A 6.5 mm power cable leaves a motor through the front wall of a plastic cover, which is lowered over it. Seal this passage to IP65. Datum: the motor's top face (z = 0) and the wall's outer face (y = 0, inward positive).

- Cable axis at z = 5.5, level.
- The wall is 1.5 mm thick. Its notch is open below, 8.1 mm wide with a round top about the cable's axis, and its sides flare 3° downward.
- Below lies a flat rubber gasket, its top at z = 1.2, reaching from 4.3 mm in front of the wall's outer face to 2 mm behind it. On it stands a bead 0.6 mm wide and 0.36 mm high, from y = 0.45 to 1.05, which runs under the wall and on across the notch.
- Behind the wall is a pocket 11.4 mm wide, from y = 1.5 to 3.05, with its roof at z = 9.8.
- A clamp further in takes the cable's pull; the part must still not slip out.
- Outside, up to z = 15 is free.
- Oil mist; 100,000 a year.

The cover comes down from above, so the grommet can wait on the cable and be caught by the notch. Its neck has the notch's shape but is 8.4 mm wide, 0.3 mm more, which presses the rubber onto the 6.5 mm cable. The neck is 1.7 mm long for a 1.5 mm wall, so that the cover drops on without catching.

A lip behind the wall, 10.4 mm wide and 1.2 mm thick, lies in the pocket and keeps the grommet from being pulled out. In front, a rounded head 12.4 mm across and 4 mm long covers the notch's edge and supports the cable. The underside is flat at z = 1.2, and head and neck sit on the gasket, where the neck presses on the bead and seals the notch's open side.

It is nitrile rubber, compression moulded in a left and a right half round a pin for the cable's hole, since lip and head would lock it in a mould that opens along the cable.

CAD program (CadQuery, mm):

```python
"""Power grommet. Seals the power cable in the lead cover's front wall, whose face is y = 0."""

import math
import cadquery as cq

CORE_DRAFT = 3
OUTLET_GAP = 1.2
WALL = 1.5
LEAD_H = 11.3
POWER_D = 6.5
POWER_H = 5.5
GROMMET_D, GROMMET_L, GROMMET_NECK_D, GROMMET_LIP = 12.4, 4, 8.4, 1.2
ABOVE = (True, True, False)


def slope(degrees):
    return math.tan(math.radians(degrees))


def arch(width, height):
    """An outline on Y = 0, round at the top about the given height and square below."""
    foot = width / 2 + height * slope(CORE_DRAFT)
    return (
        cq.Workplane("XZ")
        .moveTo(-foot, 0)
        .lineTo(foot, 0)
        .lineTo(width / 2, height)
        .threePointArc((0, height + width / 2), (-width / 2, height))
        .close()
    )


r = GROMMET_D / 2
dome = (
    cq.Workplane("XY", origin=(0, 0, POWER_H))
    .polyline([(0, 0), (0, -GROMMET_L), (r - 0.6, -GROMMET_L), (r, 0)])
    .close()
    .revolve(360, (0, 0, 0), (0, 1, 0))
    .faces("<Y")
    .edges()
    .fillet(1.6)
)
neck = arch(GROMMET_NECK_D, POWER_H).extrude(-WALL - 0.2)
lip = (
    cq.Workplane("XY")
    .box(GROMMET_NECK_D + 2, GROMMET_LIP, LEAD_H - WALL - 0.1, centered=ABOVE)
    .translate((0, WALL + 0.2 + GROMMET_LIP / 2, 0))
)
above_outlet = cq.Workplane("XY", origin=(0, 0, OUTLET_GAP)).box(
    2 * GROMMET_D, 2 * GROMMET_D, 2 * LEAD_H, centered=ABOVE
)
cable = (
    cq.Workplane("XZ", origin=(0, 0, POWER_H))
    .circle(POWER_D / 2)
    .extrude(GROMMET_D, both=True)
)

result = dome.union(neck).union(lip).intersect(above_outlet).cut(cable)
```
